A mower's deck, with engine about 42 kg, hangs from four crank pins. One of these parts links each pin to the deck.

- Datum: the pin's centre. The deck's top is 192 mm below it.
- At the pin: a bush of 16 mm outside diameter is pressed in. It is 8 mm long in all, 3 mm of that its flange.
- At the deck: 3 mm steel sheet with a slot of 5.25 × 20.25 mm. The slot's middle is 26 mm from the pin's vertical line, toward the other pin on that side.
- Loads: 1.9 kN along the part if the deck catches close beside it while lifting; 75 N sideways at each pin when the machine crosses a 45 degree slope.
- The deck must not swing sideways on the part.
- Clippings, damp and engine vibration. 2000 a year.

Sideways bending shapes this part more than the lift does. The 75 N acts 192 mm above the deck, so the plate widens from 28 mm at the pin to about 80 at the foot. There, 75 × 192 / (80 × 5² / 6) gives 43 MPa. The lift pulls on 12 × 5 mm of metal beside the bush: 1900 / 60 = 32 MPa.

It is laser-cut from 5 mm S235 and welded along its whole foot. A 20 mm tab, 3 mm deep, drops into the deck's slot and ends flush below, which fixes the pin's place. The foot spreads to one side only, toward the slot.

The 16 mm bore is reamed after welding, since heat would pull a finished bore out of line and the bush needs an even press fit. The bore is masked for the powder coat.

The part in CadQuery (millimetres):

```python
"""Hanger."""

import math
import cadquery as cq


def sin(degrees):
    return math.sin(math.radians(degrees))


def cos(degrees):
    return math.cos(math.radians(degrees))


BOX_T = 3
LUG_T = 5
TAB_W = 20
RAIL_Z = 360
PIVOT_YS = (105, 396)
LIFT_ARM = 125
CRANK_LEAN = 15
HANGER_R = 14
HANGER_BASE = 80
HANGER_BORE = 16


def on_crank(pivot_y, radius, angle, x=0):
    """A pin of a bell crank, at an angle forward of upright."""
    return cq.Vector(x, pivot_y + radius * sin(angle), RAIL_Z + radius * cos(angle))


HANGER_PINS = [on_crank(y, LIFT_ARM, CRANK_LEAN - 90) for y in PIVOT_YS]
DECK_Z = 200
HANGER_H = HANGER_PINS[0].z - DECK_Z
HANGER_TAB = HANGER_BASE / 2 - HANGER_R  # from the pin to the tab's middle

# The sloping side is tangent to the round head at this angle
slope = math.degrees(math.atan2(HANGER_BASE - 2 * HANGER_R, HANGER_H + 5))
foot_x = (HANGER_R + HANGER_H * sin(slope)) / cos(slope)
crown = (slope + 180) / 2

hanger = (
    cq.Workplane("XY")
    .moveTo(-HANGER_R, 0)
    .lineTo(-HANGER_R, -HANGER_H)
    .lineTo(HANGER_TAB - TAB_W / 2, -HANGER_H)
    .lineTo(HANGER_TAB - TAB_W / 2, -HANGER_H - BOX_T)
    .lineTo(HANGER_TAB + TAB_W / 2, -HANGER_H - BOX_T)
    .lineTo(HANGER_TAB + TAB_W / 2, -HANGER_H)
    .lineTo(foot_x, -HANGER_H)
    .lineTo(HANGER_R * cos(slope), HANGER_R * sin(slope))
    .threePointArc((HANGER_R * cos(crown), HANGER_R * sin(crown)), (-HANGER_R, 0))
    .close()
    .moveTo(0, 0)
    .circle(HANGER_BORE / 2)
    .extrude(LUG_T / 2, both=True)
)

result = hanger
```
